An inductive limit switch on a loader's carriage must see a steel target at each end of the travel. The target sits on top of the beam, a steel tube with a 5 mm wall, and the switch's face passes 5.5 mm above that surface; its range is 2 mm. The switch should respond within 10 mm after the end of the working range and stay on up to the hard stop, 127 mm past the range at one end and 143 mm at the other. The opposite limit switch follows 150 mm behind and must never respond. Chips and coolant mist are present. There are two targets per loader, 300 a year.

Length decides whether the carriage can overrun its own signal. The dog begins 8 mm past the working range and is 140 mm long, so it ends at 148 mm, beyond both hard stops. The same piece serves both ends. At the longer overrun the opposite switch still stands 150 − (143 − 8) = 15 mm short of it.

A thickness of 4 mm leaves a gap of 1.5 mm within the switch's 2 mm. The dog is 16 mm wide.

Raised screw heads would hit the switch. Two M4 screws, 100 mm apart, therefore sit in 9 mm countersinks and enter threads in the tube's wall. S235 is magnetic, which gives an inductive switch its full range. The dog is laser-cut, drilled, countersunk, tumbled and zinc plated against the coolant.

CAD program (OpenSCAD, mm):

```openscad
// X switch dog.

$fn = 96;

CLEAR_4 = 4.5;
DOG_L = 140;
DOG_PITCH = 100;
DOG_W = 16;
DOG_T = 4;
DOG_SINK = 9;
DOG_R = 2;

eps = 0.01;

// A through hole with a 90 degree countersink, down from the origin.
module countersink_hole(d, sink_d, depth) {
    sink = (sink_d - d) / 2;
    translate([0, 0, -depth - eps])
        cylinder(h = depth + 2 * eps, d = d);
    translate([0, 0, -sink])
        cylinder(h = sink + eps, r1 = d / 2, r2 = sink_d / 2 + eps);
}

module switch_dog() {
    difference() {
        linear_extrude(DOG_T)
            offset(r = DOG_R)
                square([DOG_L - 2 * DOG_R, DOG_W - 2 * DOG_R], center = true);
        for (x = [-DOG_PITCH / 2, DOG_PITCH / 2])
            translate([x, 0, DOG_T])
                countersink_hole(CLEAR_4, DOG_SINK, DOG_T);
    }
}

switch_dog();
```
